- Keeps tools and hands off the welding cable's terminal on a robot's wire feeder.
- Datum: the terminal screw's axis, on the housing's front face; x toward the torch, y up.
- The terminal's screw head stands 19 mm in front of that face. The brass body behind it covers x −10 to 28 and y −20 to 20. The face ends at x −10; toward the torch the housing lies 33 mm farther back.
- The cable, 13.4 mm thick, leaves upward and to the rear at 45° and must stay free.
- The housing offers two M5 threads at (−24, −25) and (−24, −45).
- Terminal and housing are at welding voltage.
- Knocks, spatter and warmth from a 350 A joint; removed when the cable is changed. 1500 a year.

The guard has to insulate, survive knocks and not feed a fire, so it is glass-polyester laminate GPO-3, milled from plate at this number. Acetal is tough too, and easier to mill, but it burns readily, and spatter or a loose, hot joint can light it. GPO-3 puts itself out. Its glass wears cutters and makes dust, so it is milled with carbide, under suction.

It is a 4 mm shield on a single foot. The shield's inner face stands 22 mm in front of the housing and clears the screw head by 3 mm. With the foot it spans 76 × 82 mm, and it covers the brass body with some overlap. Open sides would cool the joint best. But a finger or a spanner would pass the 22 mm gap and reach the live screw, whose axis lies only 28 mm inside the top edge. So a rim, 4 mm thick and 18 mm deep, follows the shield's edge, open for 24 mm where the cable leaves. Past x −10 no housing face stands behind the rim, and under a lower bottom edge a finger would come up behind it. So from the foot to the torch side the shield ends at y −28, and its rim runs at y −24 to −28, close under the brass body. The gaps left are 4 mm in front of the housing, at most 10 mm beside the brass body and 5 mm on each side of the cable. They stop a finger or a slipping spanner, and still let air through.

The foot, 18 × 34 mm, sits low at the rear, where the two threads are. The cable leaves above it with more than 15 mm to spare. Shield, rim and foot are one piece, cut from one side by clearing the room round the terminal and the gap round the foot, and both screws run through the foot's full 26 mm.

The screw heads lie on the outside and touch the live housing through their threads. So a cap of self-extinguishing polyamide is pressed over each head once the screw is tight. The caps are bought, and the model below doesn't show them.

The part in OpenSCAD (millimetres):

```openscad
// Terminal guard, milled from glass-polyester laminate GPO-3. Here z points up and y into the housing; the brief's datum lies at x -71, y -12, z 24.

$fn = 96;
eps = 0.01;

CLEAR = 5.5;  // for M5
FEEDER_FRONT = -12;

// The shield's outline, drawn round circles: [x, z, radius].
GUARD_LEG = [[-100, -24, 6], [-90, -24, 6], [-90, 2, 6], [-100, 2, 6]];
GUARD_BODY = [[-42, 8, 12], [-42, 40, 12], [-74, 40, 12], [-100, 2, 6]];
GUARD_HOLLOW = 6;  // the hollow corner between leg and body
GUARD_FOOT = [-95, -11];
GUARD_HIGH = 26;
GUARD_WALL = 4;
GUARD_FLOOR = FEEDER_FRONT - GUARD_HIGH + GUARD_WALL;  // the shield's inner face
GUARD_GAP = 4;  // from the rim to the housing
GUARD_ROOM = [[-78, 4, 4], [-42, 8, 8], [-42, 40, 8], [-74, 40, 8], [-92, 13, 4]];  // a wall inside the shield's edge, and clear of the foot
GUARD_CABLE_WAY = [[-71, 24, 12], [-101, 54, 12]];  // from the terminal's axis, along the cable
GUARD_SPOTS = [for (v = [10, -10]) GUARD_FOOT + [0, v]];

// The convex face round the circles of a rim.
module outline(rim) {
    hull()
        for (c = rim)
            translate([c[0], c[1]]) circle(r = c[2]);
}

module oblong(wide, high, corner, centre) {
    translate(centre)
        offset(r = corner)
            square([wide - 2 * corner, high - 2 * corner], center = true);
}

// An x-z profile, extruded along y from start to end.
module prism(start, end) {
    translate([0, end, 0])
        rotate([90, 0, 0])
            linear_extrude(end - start) children();
}

module guard_rim() {
    offset(r = -GUARD_HOLLOW) offset(delta = GUARD_HOLLOW) {
        outline(GUARD_LEG);
        outline(GUARD_BODY);
    }
}

difference() {
    prism(FEEDER_FRONT - GUARD_HIGH, FEEDER_FRONT) guard_rim();

    // gap round the foot
    prism(FEEDER_FRONT - GUARD_GAP, FEEDER_FRONT + eps)
        difference() {
            offset(r = 2) guard_rim();
            oblong(18, 34, 6, GUARD_FOOT);
        }

    // terminal room
    prism(GUARD_FLOOR, FEEDER_FRONT + eps) outline(GUARD_ROOM);

    // cable way
    prism(GUARD_FLOOR, FEEDER_FRONT + eps) outline(GUARD_CABLE_WAY);

    // screws
    prism(FEEDER_FRONT - GUARD_HIGH - 1, FEEDER_FRONT + 1)
        for (p = GUARD_SPOTS)
            translate(p) circle(d = CLEAR);
}
```
